When a servo motor's power fails, this rotating part of its holding brake is clamped between two steel faces and passes up to 84 N m to a hub on the shaft. The hub has 34 external involute teeth of module 2, 20°, 72 mm over the tips; on each side of the part a friction ring of 105 × 117 mm is glued, and three 9 mm posts stand round it on a 129 mm circle. Once the brake opens it must float lengthwise within 0.2 mm, beside an electromagnet, and 3,000 are needed per year.

This is a flat ring with teeth, so it is laser-cut from 3 mm sheet and its teeth are broached. Stainless 304 does not rust onto the hub and is hardly drawn to the electromagnet beside it, so the ring can float if it is flat. Cut sheet of this size can be bowed by 0.2 mm, which would use up the whole float and make the disc drag: once glued on, the friction rings must be ground flat and parallel within 0.05 mm.

The posts' inner edges lie at 64.5 - 4.5 = 60 mm radius. An outside diameter of 119 mm clears them by 0.5 mm, still backs the whole friction ring, and lets the posts keep the disc near the centre until it is on the hub, whose teeth then centre it.

At the 34 mm pitch radius, 84 N m is 2,470 N. The teeth overlap by 3.5 mm: over 34 teeth, 3 mm thick, that is 7 MPa, and 21 MPa if only a third of them carry. The tooth spaces have a little backlash, so the disc slides freely.

CAD program (build123d, mm):

```python
"""Brake disc."""

import math
from build123d import *

DISC_D = 119
DISC_T = 3
SPLINE_MODULE = 2
SPLINE_TEETH = 34
SPLINE_BACKLASH = 0.1


def polar(r, angle):
    return r * math.cos(math.radians(angle)), r * math.sin(math.radians(angle))


def discs(d, places, z):
    with BuildSketch(Plane.XY.offset(z)) as sketch:
        with Locations(*places):
            Circle(d / 2)
    return sketch.sketch


def spline_outline(root, tip, backlash):
    """Involute teeth of 20 degrees between two radii, thinned by backlash."""
    pitch_r, pressure = SPLINE_MODULE * SPLINE_TEETH / 2, math.radians(20)
    base = pitch_r * math.cos(pressure)

    def half_angle(r):
        roll = math.acos(base / max(r, base))
        return math.degrees((math.pi * SPLINE_MODULE / 2 - backlash) / (2 * pitch_r) + math.tan(pressure) - pressure - math.tan(roll) + roll)

    radii, step = (max(root, base), pitch_r, tip), 360 / SPLINE_TEETH
    with BuildSketch() as teeth:
        with BuildLine():
            for k in range(SPLINE_TEETH):
                for side in (-1, 1):
                    ThreePointArc(*[polar(r, k * step + side * half_angle(r)) for r in radii])
                    if root < base:
                        Line(polar(root, k * step + side * half_angle(root)), polar(base, k * step + side * half_angle(base)))
                ThreePointArc(*[polar(tip, k * step + side * half_angle(tip)) for side in (-1, 0, 1)])
                ThreePointArc(polar(root, k * step + half_angle(root)), polar(root, (k + 0.5) * step), polar(root, (k + 1) * step - half_angle(root)))
        make_face()
    return teeth.sketch


def disc_spline():
    pitch_r = SPLINE_MODULE * SPLINE_TEETH / 2
    return spline_outline(pitch_r - 0.75 * SPLINE_MODULE, pitch_r + 1.25 * SPLINE_MODULE, -SPLINE_BACKLASH / 2)


with BuildPart() as disc:
    extrude(discs(DISC_D, [(0, 0)], 0), DISC_T)
    extrude(disc_spline(), DISC_T, dir=(0, 0, 1), mode=Mode.SUBTRACT)

result = disc.part
```
